Below a driverless truck's deck, the left flank needs closing off against feet, and it has to carry the charging contacts. A safety scanner in the bumper looks back along this same flank.

Lengths run forward from the deck's rear edge, heights up from the floor.
- The deck's underside is at 163.3 mm. The skirt hangs from it, flush with its side.
- The scanner stands 470 mm forward and needs heights 125 to 155 free, as far back as possible.
- The charging block covers 50 to 170 mm forward and 50 to 114 mm up. Its M6 screws are at 60 and 160 mm, 82 up. Two 14 mm studs pass inward at 110 mm, 66 and 98 up, and must not touch the skirt.
- A stay from the deck meets the inner face at 259 to 265 mm forward, 95 to 118 up.
- The bumper's apron begins at 270 mm.
- Keep 35 mm off the floor.
- Quantity: 200 a year.

The scanner's view and the need to hang from the deck conflict. I let the skirt hang by one leg at the very back, 52 mm wide, and cut a slot from there to the front. The slot runs from 118 mm up to the deck, so the window has 7 mm free below and 8 above. The leg still shades a narrow angle; without it the skirt would hang by the stay alone.

Below the slot a band from 45 to 118 mm high takes the charging block. Its front end would be free, so it stops at 265 mm, where the stay is welded to it.

The plate is 6.35 mm S235, laser-cut, thick enough to tap M6 for the block. The stud holes are 20 mm, which keeps 3 mm of air round each stud. The lower corners have a 50 mm radius, the slot's end 20 mm, and the edges are broken by 0.3 mm.

CAD program (CadQuery, mm):

```python
"""Left skirt. x runs forward, with the deck's rear edge at x = 300; z = 0 is the floor, y = 0 the middle of the plate."""

import cadquery as cq

SIDES = (-1, 1)
WALL = 6.35
LUG = 12.7
EDGE_BREAK = 0.3  # on the cut edges of large pieces that a hand meets
CHASSIS_X, DECK_Z = 300, 176
DECK_UNDER = DECK_Z - LUG
SKIRT_X, SKIRT_Z, SKIRT_R, SKIRT_SLOT_X = (CHASSIS_X, 565), 45, 50, 352
APRON_TOP = 118
CHARGER = (410, 82)

(back, front), slot_r = SKIRT_X, 20

skirt = (
    cq.Workplane("XZ")
    .polyline([
        (back, DECK_UNDER),
        (back, SKIRT_Z),
        (front, SKIRT_Z),
        (front, APRON_TOP),
        (SKIRT_SLOT_X, APRON_TOP),
        (SKIRT_SLOT_X, DECK_UNDER),
    ])
    .close()
    .extrude(WALL / 2, both=True)
)
skirt = skirt.edges("|Y").edges("<Z").fillet(SKIRT_R)
skirt = (
    skirt.edges("|Y")
    .edges(cq.selectors.NearestToPointSelector((SKIRT_SLOT_X, 0, APRON_TOP)))
    .fillet(slot_r)
)
skirt = skirt.faces("|Y").edges().chamfer(EDGE_BREAK)

charger_holes = (
    cq.Workplane("XZ")
    .pushPoints([(CHARGER[0] + s * 50, CHARGER[1]) for s in SIDES])
    .circle(6 / 2)
    .extrude(WALL, both=True)
)
cable_holes = (
    cq.Workplane("XZ")
    .pushPoints([(CHARGER[0], CHARGER[1] + s * 16) for s in SIDES])
    .circle(20 / 2)
    .extrude(WALL, both=True)
)

result = skirt.cut(charger_holes).cut(cable_holes)
```
